Our robot's casters come with a two-hole plate, and its body offers four bolts at each rear corner. We need the piece between them, 40 a year. Datum: the caster's swivel axis, at the top of its plate; mm.
- Below: the caster plate, 2 thick, with two M4 holes 52 apart along the robot. The screws are M4 × 16 socket cap screws with lock nuts 5 high under the plate.
- Above: a flat plastic roof at height 14. Towards the robot's middle and front it is flat only to 39 from the swivel axis, and then curves down into the wall at a radius of 20. Four M8 bolts come down through it on 41 across × 56 along, with 15 mm washers and nuts beneath this piece, tightened to 3 N m.

The M4 heads must not touch the roof. A hard set-down presses the caster up with 80 N, 23 off the swivel axis. Dry floors, indoors.

The load is small, 80 N at 23 mm from the axis or 1.8 N m, so a printed PETG block does the job and needs no tool. It is 54 × 69 and 14 high, which fills the gap exactly. Five perimeters and half infill keep it from yielding under the bolts, which are tightened only lightly.

The two hole patterns share the block without meeting: M8 holes of 9 at the corners, and M4 holes of 4.5 on the centre line. The M4 heads go in from above, in counterbores 8 wide and 6.4 deep. A 4 mm head then lies 2.4 below the roof, and 7.6 of plastic stays under it. With the 2 mm plate and the 5 mm nut that makes 14.6, so a 16 mm screw comes right through.

The caster can thus be changed as a unit, spacer and all. The corners are rounded by 4 and the top edge is broken. That alone is not enough at the inner front corner: a plain top face reaches 41.7 from the swivel axis, where the roof has already come down by 0.18, and does not seat flat. So the top is lowered by 1 wherever it lies more than 38 from the axis, which is at all four corners, so that the block still fits either side. This takes the broken edge off the corners, which then reach 42.2. The bolts' play in their holes can shift the block by 1; a corner then lies up to 43.2 from the axis, where the roof is down by 0.45, and still clears it.

The model, in OpenSCAD:

```openscad
// Caster spacer.

$fn = 96;

EDGE = 0.5;  // broken edges and lead-ins
CLEAR_4 = 4.5;
CLEAR_8 = 9;
SPACER = [54, 69, 14];
SPACER_R = 4;
BOLT_PITCH = [41, 56];
PLATE_PITCH = 52;
PLATE_HEAD_R = 4;
PLATE_SINK = 6.4;
RELIEF_R = 38;  // the top is lowered beyond this radius, clear of the roof's curve
RELIEF = 1;
eps = 0.01;

module outline(inset = 0) {
    offset(r = SPACER_R - inset)
        square([SPACER[0] - 2 * SPACER_R, SPACER[1] - 2 * SPACER_R], center = true);
}

module blank() {
    hull() {
        linear_extrude(SPACER[2] - EDGE) outline();
        linear_extrude(SPACER[2]) outline(EDGE);
    }
}

// lowered corners
module relief() {
    translate([0, 0, SPACER[2] - RELIEF])
        linear_extrude(RELIEF + eps)
            difference() {
                circle(SPACER[1]);
                circle(RELIEF_R, $fn = 240);
            }
}

module bolt_hole() {
    translate([0, 0, -eps])
        cylinder(d = CLEAR_8, h = SPACER[2] + 2 * eps);
}

module plate_hole() {
    translate([0, 0, -eps])
        cylinder(d = CLEAR_4, h = SPACER[2] + 2 * eps);
    translate([0, 0, SPACER[2] - PLATE_SINK])
        cylinder(r = PLATE_HEAD_R, h = PLATE_SINK + eps);
}

difference() {
    blank();
    relief();
    for (x = [-1, 1], y = [-1, 1])
        translate([x * BOLT_PITCH[0] / 2, y * BOLT_PITCH[1] / 2, 0])
            bolt_hole();
    for (y = [-1, 1])
        translate([0, y * PLATE_PITCH / 2, 0])
            plate_hole();
}
```
